- Seals an ejector housing to its base and stops air running back through two suction ports when the ejector stops. Up to 0.75 bar stands across a shut port; opening should take next to no pressure.
- Datum: centre of the first port. The second is at x = 23.
- In the base: slotted screens of 20 x 40 mm, centred on the ports and flush with the surface, their slots covering 9 x 25.4 mm (x by y) at each port.
- In the housing, above each port: a pocket 16 x 37 mm with 3.5 mm corners. Nozzles cross it 4.4 mm above the base.
- The housing has a step 0.8 mm deep for the seal, from x = -15.5 to 36 and y = -24 to 24, and stands on metal beside it.
- 3 mm dowels at x = -11.5 and M3 screws at x = 11.5, all at y = ±21.
- Oily compressed air; 300 a year.

One sheet does both jobs. It is 1 mm NBR, which stands oil, and the 0.8 mm step squeezes it by 20%. Because the housing rests on metal, the screws can't squeeze it further.

A U-shaped slit, 1.5 mm wide, frees a flap 11 x 34 mm over each port. The flap overlaps the slots by 2 mm at its tip and about 4 mm at its sides, and the screen keeps it from being sucked into the port. The slit's outer edge follows the pocket's wall, so the flap lifts clear of the housing. Its ends stop where the pocket's corners begin. At 15 degrees the tip rises 11 × sin 15° = 2.8 mm, and with its thickness still passes under the nozzles.

Two 3 mm holes hang the sheet on the dowels, and two of 3.4 mm pass the screws. The slits are too fine for a steel rule, so a laser cuts it.

The model, in CadQuery:

```python
"""Flap gasket. Here the first port's centre, the brief's datum, is at x = 48, y = 44.5; the sheet lies on the base at z = 0."""

import cadquery as cq

GASKET_T = 1
DOWEL_D = 3
EJECTOR_Y = 44.5
HOUSING_W = 48
HOUSING_Y0 = EJECTOR_Y - HOUSING_W / 2
STAGE_XS = (48, 71)
STAGE_L = 16
STAGE_W = 37
STAGE_R = 3.5
STAGES_X = sum(STAGE_XS) / 2
HOUSING_SCREW_Y = 21
HOUSING_SCREWS = [(-14, 54.5)] + [(x, EJECTOR_Y + s * HOUSING_SCREW_Y) for x in (STAGES_X, 86.5) for s in (-1, 1)]
HOUSING_DOWELS = [(36.5, EJECTOR_Y + s * HOUSING_SCREW_Y) for s in (-1, 1)]
GASKET_X0 = 33
GASKET_X1 = 83.5
FLAP_SLIT = 1.5
FLAP_ROOT = STAGE_L / 2 - STAGE_R  # a flap's slit ends short of the pocket's corners, well inside the screen's rim
CLEAR = {3: 3.4, 4: 4.5, 5: 5.5}  # clearance holes, ISO 273


def flap_slit(x):
    """The U that frees the flap of the stage at x; it hinges on its -x side."""
    root, tip = x - FLAP_ROOT, x + STAGE_L / 2
    plane = cq.Workplane("XY", origin=(root, EJECTOR_Y, 0))
    outer = (
        plane.box(tip - root, STAGE_W, GASKET_T, centered=(False, True, False))
        .edges("|Z and >X").fillet(STAGE_R)
    )
    flap = (
        plane.box(tip - FLAP_SLIT - root, STAGE_W - 2 * FLAP_SLIT, GASKET_T, centered=(False, True, False))
        .edges("|Z and >X").fillet(STAGE_R - FLAP_SLIT)
    )
    return outer.cut(flap).edges("|Z and <X").fillet(0.5)


FLAP_GASKET_HOLES = [(p, CLEAR[3]) for p in HOUSING_SCREWS if p[0] == STAGES_X] + [(p, DOWEL_D) for p in HOUSING_DOWELS]  # it hangs on the two dowels

gasket = cq.Workplane("XY", origin=(GASKET_X0, HOUSING_Y0, 0)).box(
    GASKET_X1 - GASKET_X0, HOUSING_W, GASKET_T, centered=False
)
for x in STAGE_XS:
    gasket = gasket.cut(flap_slit(x))
for place, d in FLAP_GASKET_HOLES:
    gasket = gasket.cut(cq.Workplane("XY").moveTo(*place).circle(d / 2).extrude(GASKET_T))

result = gasket
```
